A pump's latch is held by a sliding ring that the operator draws back with two fingers; a spring 6 mm across pushes it with 13 N at rest and 22 N when drawn right back. From the ring's front end, it bears on a fork with a 6 mm slot and outward-curling tips, a 5 mm rod reaches 0.6 mm inside and must be able to go 1.2 mm deeper, the spring's end sits at 4.7 mm, and the whole slides on a greased 3.46 mm guide, stopped by a 4.2 mm shank after 3.7 mm. It should also ride over the fork's tips when the bolt is simply pushed down, and 1,000 a year are needed for a head that is wiped with ethanol.

To ride over the tips the front has to be a slender cone. It narrows from 9 to 5.6 mm over 2.4 mm, a slope of 35° to the axis, and its narrow end centres itself in the 6 mm slot.

Inside are three steps. A recess 5.2 mm wide and 1.8 mm deep takes the rod's end and stops on it after the 1.2 mm asked for. A 3.5 mm bore, 2.9 mm long, slides on the guide. At the back a cup 6.2 mm wide and 1.5 mm deep centres the spring, and its floor is where the 4.2 mm shank stops the ring.

The recess leaves the cone's tip only 0.2 mm thick. I accept that, as the fork bears a little further up, where the wall is thicker.

All of it is round, so it is turned from 303 bar. The 9 mm outside, 6.2 mm long in all, gives the fingers something to pull on.

CAD program (CadQuery, mm):

```python
"""Collar."""

import math
import cadquery as cq

BREAK = 0.3
COLLAR_D = 9
COLLAR_L = 6.2
NOSE_D = 5.6
COLLAR_CONE = 55
SHROUD_D, SHROUD_L, CUP_D, CUP_L = 5.2, 1.8, 6.2, 1.5  # the collar's recesses for the rod's end and the spring
GUIDE_D = 3.5
NOSE_L = (COLLAR_D - NOSE_D) / 2 * math.tan(math.radians(COLLAR_CONE))

result = (
    cq.Workplane("XZ")
    .polyline([
        (0, 0),
        (NOSE_D / 2, 0),
        (COLLAR_D / 2, NOSE_L),
        (COLLAR_D / 2, COLLAR_L - BREAK),
        (COLLAR_D / 2 - BREAK, COLLAR_L),
        (0, COLLAR_L),
    ])
    .close()
    .revolve(360, (0, 0), (0, 1))
    .faces("<Z").workplane().hole(SHROUD_D, SHROUD_L)
    .faces(">Z").workplane().cboreHole(GUIDE_D, CUP_D, CUP_L)
)
```
